- Holds the hot trough of a small oven that shrinks sleeves over fibre joints, and shields the polycarbonate housing. 5,000 a year.
- Datum: middle of the fibre; x along it, y rearward, z up (mm).
- Trough: aluminium, 200 °C, 62 long, up to 8.2 wide with its heater, from z −1.9 to 2.35; the heater covers the middle 54 and adds 0.2 below. It goes in from below and must be free to grow. Two 2 × 12 mm cross pins may carry it.
- Sleeves up to 6 across drop in from above.
- Beyond the trough the fibre needs a rest at z = 0; lid pads press on it from x 36 to 46, both sides.
- Housing: end walls about 124.6 apart inside, each with two 2.5 mm pins, driven in from outside, at y −6, z −5.4 and −0.4; they reach in to x ±58.5. Front wall inside at about y −9.3, with screws for plastic, 2.2 × 6.5 mm, at x ±25, z −0.1; their tips reach y −4.8.
- Top opening: x ±47, y −4.7 to 5.9, widening forward to y −5.9 within x ±33. The top's underside lies at z 2.1, but at z 9.1 in the two front corners, beyond x ±52 and forward of y −4; beyond the ends of the opening the housing's fibre slots hang down to z −2.5, within y ±4.

At 200 °C polycarbonate would soften, so the liner is PPS with 40 % glass, moulded in two plates.

- **Trough bay:** open below, 62.8 mm long and 8.6 mm wide. Heated by 180 K, the trough grows about 0.26 mm, so 0.8 mm of room is ample.
- **Holding it:** lips over the bay leave a 6.4 mm slot for the sleeve and keep the trough down. Two pins pressed across the bay at x ±29 carry it from below. The liner isn't glued or screwed to the hot metal. Upward, the trough has 0.25 mm of play, and 0.23 mm when hot, as the lips' underside lies at z 2.6. At z 2.4 the play would be only 0.05 mm; a bent edge is seldom truer than 0.1 mm, so a tall trough would be pinched between pins and lips. The lips are 1 mm thick.
- **Anvils:** beside the bay the top drops to z = 0 and carries the fibre out to x 46.8, under the lid's pads. They are cored from below to a 2 mm roof, against sink marks.
- **Fixing:** a 2 mm base plate runs out to a post at each end, which is drilled for the housing's pins. Two bosses at the front take the screws. Their holes run through into the bay, so the screws must be no longer than 6.5 mm: an 8 mm one would reach the heater. The posts stand away from the trough, where the plastic stays cooler; the bosses run forward from the bay's wall to the housing.
- **Drilling:** the side holes are drilled after moulding, which saves slides.

CAD program (CadQuery, mm):

```python
"""Oven liner. Keeps the heat from the housing. The fibre lies on its two anvils; the trough lies between its lips and two pins, free to grow.
The origin is the whole product's: the middle of the fibre lies at x 0, y 83, z 106.9."""

import cadquery as cq

SIDES = (1, -1)
DRAFT = 1
PIN_D = 2
PIN_PRESS = 1.98
OVEN_FRONT = 71.5
OVEN_REAR = 95.3
OVEN_SHELF = 111
LID_HALF = 49
SLEEVE_Y = 83
LINER_PINS = [(77, 101.5), (77, 106.5)]
LINER_SCREW = (25, 106.8)
TROUGH_L = 62
TROUGH_T = 0.5
TROUGH_Z = 105
TROUGH_PIN_X = 29
LINER_Z, LINER_LIP = 99, (109.5, 110.5)  # the lips' underside, 0.25 over the trough's edges, and their top
SLEEVE_Z = TROUGH_Z + TROUGH_T + 1.4  # the anvils: the fibre runs straight through a 3 mm sleeve that lies on the trough's floor


def outline(points, r=0, corners=None):
    """A polygon; r rounds the selected corners, or all of them."""
    sketch = cq.Sketch().polygon([*points, points[0]])
    return sketch.vertices(corners).fillet(r).reset() if r else sketch


def rect(x0, x1, y0, y1):
    return [(x0, y0), (x1, y0), (x1, y1), (x0, y1)]


def both(points):
    """An outline from its right half."""
    return points + [(-x, y) for x, y in reversed(points)]


def prism(sketch, start, end, taper=0):
    """A sketch extruded from start to end; with taper it narrows on the way."""
    return cq.Workplane("XY", origin=(0, 0, start)).placeSketch(sketch).extrude(end - start, taper=taper)


def hearth():
    return both([(32.8, SLEEVE_Y - 5.6), (34.5, SLEEVE_Y - 4.4), (46.8, SLEEVE_Y - 4.4), (46.8, SLEEVE_Y + 5.6)])


def trough_room():
    return prism(outline(rect(-TROUGH_L / 2 - 0.4, TROUGH_L / 2 + 0.4, SLEEVE_Y - 4.3, SLEEVE_Y + 4.3)), LINER_Z, LINER_LIP[0], 0.5)


low, top = LINER_Z, LINER_LIP[1]
plate = both([(61.8, 74.6), (61.8, 79), (56.5, 79), (46, SLEEVE_Y + 5.6)])
liner = prism(outline(plate, 0.5, ">(1,1,0) or >(-1,1,0)"), low, low + 2)
liner = liner.union(prism(outline(hearth(), 0.8), low, top, DRAFT))

for s in SIDES:
    liner = (
        liner
        .cut(prism(outline(rect(s * (TROUGH_L / 2 - 0.2), s * LID_HALF, OVEN_FRONT, OVEN_REAR)), top, SLEEVE_Z, DRAFT))
        .cut(prism(outline(rect(s * 33.5, s * 45, SLEEVE_Y - 2.6, SLEEVE_Y + 3.6), 1), low, SLEEVE_Z - 2, DRAFT))
        .union(prism(outline(rect(s * 56.5, s * 61.8, 74.6, 79), 0.5, f">({s},1,0)"), low, 109, 0.5))
        .union(prism(outline(rect(s * LINER_SCREW[0] - 2.3, s * LINER_SCREW[0] + 2.3, OVEN_FRONT + 2.1, SLEEVE_Y - 4.6)), low, OVEN_SHELF - 2.1, DRAFT))
    )

liner = liner.cut(trough_room())
liner = liner.cut(prism(outline(rect(-TROUGH_L / 2, TROUGH_L / 2, SLEEVE_Y - 3.2, SLEEVE_Y + 3.2)), *LINER_LIP))

for s in SIDES:
    pins = cq.Workplane("YZ", origin=(s * 61.8, 0, 0)).pushPoints(LINER_PINS).circle(2.6 / 2).extrude(-s * 3.9)
    screw = cq.Workplane("XZ", origin=(s * LINER_SCREW[0], OVEN_FRONT + 2, LINER_SCREW[1])).circle(1.9 / 2).extrude(-6.5)
    trough_pin = (
        cq.Workplane("XZ", origin=(s * TROUGH_PIN_X, SLEEVE_Y - 5.6, TROUGH_Z - PIN_D / 2))
        .circle(PIN_PRESS / 2)
        .extrude(-12.5)
    )
    liner = liner.cut(pins).cut(screw).cut(trough_pin)

result = liner
```
